An RJ45 socket's neighbouring contacts swap lanes behind the plug to cancel crosstalk. This is the one that passes underneath. Datum: its lane at the plug x = 0, panel face y = 0, board top z = 0; mm.

- Lanes are 1.02 apart. It moves to x 1.02 between y 12.6 and 14.4; its partner crosses above, underside at z 6.4 or higher.
- The tip rests under a sill whose rear edge is at y 4, z 3.8.
- A plug slides in along y and presses it down about 0.5; contact at 17 to 23 degrees, with at least 1 N.
- It is pressed into a plastic floor, top at z 2.2, at y 17.4, then soldered in a 0.9 hole through a 1.6 board.
- Rated for 1 A, up to 70 °C; Power over Ethernet takes 0.48 A of it.
- Low, steady contact resistance for years of plugging.
- 36 a panel: 1,080,000 a year.

Force, a narrow lane and a crossing decide this spring. I use phosphor bronze CuSn8 in spring temper, 0.45 thick, gold plated, from a progressive die.

At the plug it is 0.45 wide, which leaves 0.57 to its neighbour. Held down by the sill, it climbs from the tip to a knee at y 6, then rises at 15 degrees to y 11; pressed down, it comes to about 20. From there it falls 1.2 toward its leg. That fall makes the crossing possible: halfway across, about 0.7 separates it from its partner.

While it steps sideways it widens to 0.8, for a stiffer root. Bends have an inside radius of 1.8, four thicknesses.

Ears 1.2 wide stop it on the plastic floor. The tail is 0.6 wide, passes the 0.9 hole and ends 1.2 below the board.

I estimate 2.0 N with the plug home, and it takes a preload to get there. At y 9, 8.4 from the leg, the ramp yields about 0.55 per newton, so a spring that only just touched the sill would press with 0.5 / 0.55 = 0.9 N and miss the 1 N. The bend above the leg is therefore formed 4 degrees more open. The sill holds the tip down, and the plug works against 0.5 + 8.4 × tan 4° = 1.09, which gives the 2.0 N; first samples must confirm it. The model shows the spring free, as it leaves the die.

The model, in OpenSCAD:

```openscad
// Short contact.

$fn = 96;

TAIL = 2.8;  // solder tails, from the board's top
PLAY = 0.1;
JACK_Z = [2.5, 15.7];
POCKET_Y = 13.6;
SPRING_W = 0.45;
SPRING_T = 0.45;
SPRING_R = 1.8;
CONTACT_PITCH = 1.02;
TIP = [3.2, 2.95];
KNEE = [6, 4.9];
SLOPE = 15;
CROSSING_Y = [12.6, 14.4];  // just behind the plug, 1 crosses over 2, 4 over 5 and 7 over 8
ROOT_W = 0.8;
// sidestep at the crossing, end of the ramp, fall from there and row of the tails
STEP = CONTACT_PITCH;
RAMP_END = 11;
FALL = 1.2;
ROW = 17.4;
PRELOAD = 4;  // degrees by which the bend above the leg is opened, and the sill holds the spring down
SEAT_Z = 2.2;
SHANK_HALF = [
    [0.15, -TAIL], [0.3, 0.4 - TAIL], [0.3, 0], [ROOT_W / 2, 0.4], [ROOT_W / 2, SEAT_Z],
    [0.6, SEAT_Z], [0.6, SEAT_Z + 0.6], [ROOT_W / 2, SEAT_Z + 0.8]
];
CARRIER = [12.4, 8, 4.1];
CARRIER_Y = POCKET_Y + PLAY;
CARRIER_BACK = CARRIER_Y + CARRIER[1];

function reversed(list) = [for (i = [len(list) - 1 : -1 : 0]) list[i]];

function polar(r, angle) = r * [cos(angle), sin(angle)];

// Points of an arc, both ends included.
function arc(centre, r, from, to) =
    let (n = ceil($fn * abs(to - from) / 360))
    [for (i = [0 : n]) centre + polar(r, from + (to - from) * i / n)];

// One side of a bent strip, shifted to the left of its middle line; radius is that of the middle line.
function side(points, radius, shift) =
    let (
        last = len(points) - 1,
        ways = [for (i = [0 : last - 1])
            let (d = points[i + 1] - points[i]) atan2(d[1], d[0])]
    )
    [
        points[0] + polar(shift, ways[0] + 90),
        for (i = [1 : last - 1])
            let (
                u = ways[i - 1],
                v = ways[i],
                centre = points[i] + polar(radius / cos((u - v) / 2), (u + v) / 2 - 90)
            )
            each arc(centre, radius + shift, u + 90, v + 90),
        points[last] + polar(shift, ways[last - 1] + 90)
    ];

// Section of a bent strip, from the corners of its middle line, which all turn right.
module bent(points, thickness, radius) {
    middle = radius + thickness / 2;
    polygon(concat(
        side(points, middle, thickness / 2),
        reversed(side(points, middle, -thickness / 2))
    ));
}

// An outline from its right half.
function mirrored(half) = concat(half, [for (p = reversed(half)) [-p[0], p[1]]]);

// Corners of the middle line: tip to heel as the sill holds them, and the leg swung back by the preload.
function spring_path() =
    let (
        top = KNEE[1] + (RAMP_END - KNEE[0]) * tan(SLOPE),
        heel = top - FALL
    )
    [TIP, KNEE, [RAMP_END, top], [ROW, heel], [ROW + (heel - SEAT_Z) * tan(PRELOAD), SEAT_Z]];

// Tip, ramp, crossing, leg and solder tail of a jack contact, free of the sill.
module spring() {
    path = spring_path();
    heel = path[len(path) - 2];
    plan = [
        [0, SPRING_W, 0], [0, SPRING_W, CROSSING_Y[0]],
        [STEP, ROOT_W, CROSSING_Y[1]], [STEP, ROOT_W, CARRIER_BACK]
    ];
    outline = concat(
        [for (p = plan) [p[0] + p[1] / 2, p[2]]],
        [for (p = reversed(plan)) [p[0] - p[1] / 2, p[2]]]
    );

    // the leg upright, the tip raised
    translate([0, heel[0], heel[1]])
        rotate([-PRELOAD, 0, 0])
            translate([0, -heel[0], -heel[1]])
                intersection() {
                    rotate([90, 0, 90])
                        linear_extrude(height = 4 * CONTACT_PITCH, center = true)
                            bent(path, SPRING_T, SPRING_R);
                    linear_extrude(height = JACK_Z[1])
                        polygon(outline);
                }

    // shank
    translate([STEP, ROW, 0])
        rotate([90, 0, 0])
            linear_extrude(height = SPRING_T, center = true)
                polygon(mirrored(SHANK_HALF));
}

spring();
```
